If the swinging arm of a hard drive runs away, its coil frame must be caught softly at each end of the travel, on a fixed steel post of 3 mm diameter that stands between two plates 6.6 mm apart. Measured along the post from the plate nearer the lid, the frame's edge strikes between 2.3 and 4.3 mm, 14.5 mm from the pivot, and its flank has to halt 2.0 to 2.6 mm from the post's axis; when parked, a latch of about 11 N mm keeps it leaning there. The air inside is sealed, clean and up to about 70 °C warm, so nothing may flake or give off vapour, and with two in every drive 4,000,000 a year are needed.

A plain rubber sleeve on the post does the job. I take fluorocarbon rubber (FKM), which stays elastic at 70 °C and gives off little vapour, extruded as tube and cut to length.

The bore is 2.6 mm, so the sleeve stretches by 15% over the 3 mm post and grips without glue. The tube's outside is 4.6 mm. Stretched, it grows to about 4.8, which halts the flank 2.4 mm from the axis. The free wall is 1 mm.

At 6.2 mm long it has 0.4 mm of play between the plates, so it is never pinched endways, and it covers the struck band wherever it settles.

The parked frame leans on it with 11 / 14.5 = 0.8 N. The blow of a runaway arm is still to be tested.

CAD program (OpenSCAD, mm):

```openscad
// Crash stop.

$fn = 96;

WELL_Z = 13.2;
PILLAR_Z = 4.1;
BASE_YOKE_T = 2.5;
BASE_YOKE_Z = WELL_Z - BASE_YOKE_T;
POST_D = 3;
STOP_D = 4.6;
POST_H = BASE_YOKE_Z - PILLAR_Z;
STOP_BORE = POST_D - 0.4;
STOP_H = POST_H - 0.4;

linear_extrude(height = STOP_H)
    difference() {
        circle(d = STOP_D);
        circle(d = STOP_BORE);
    }
```
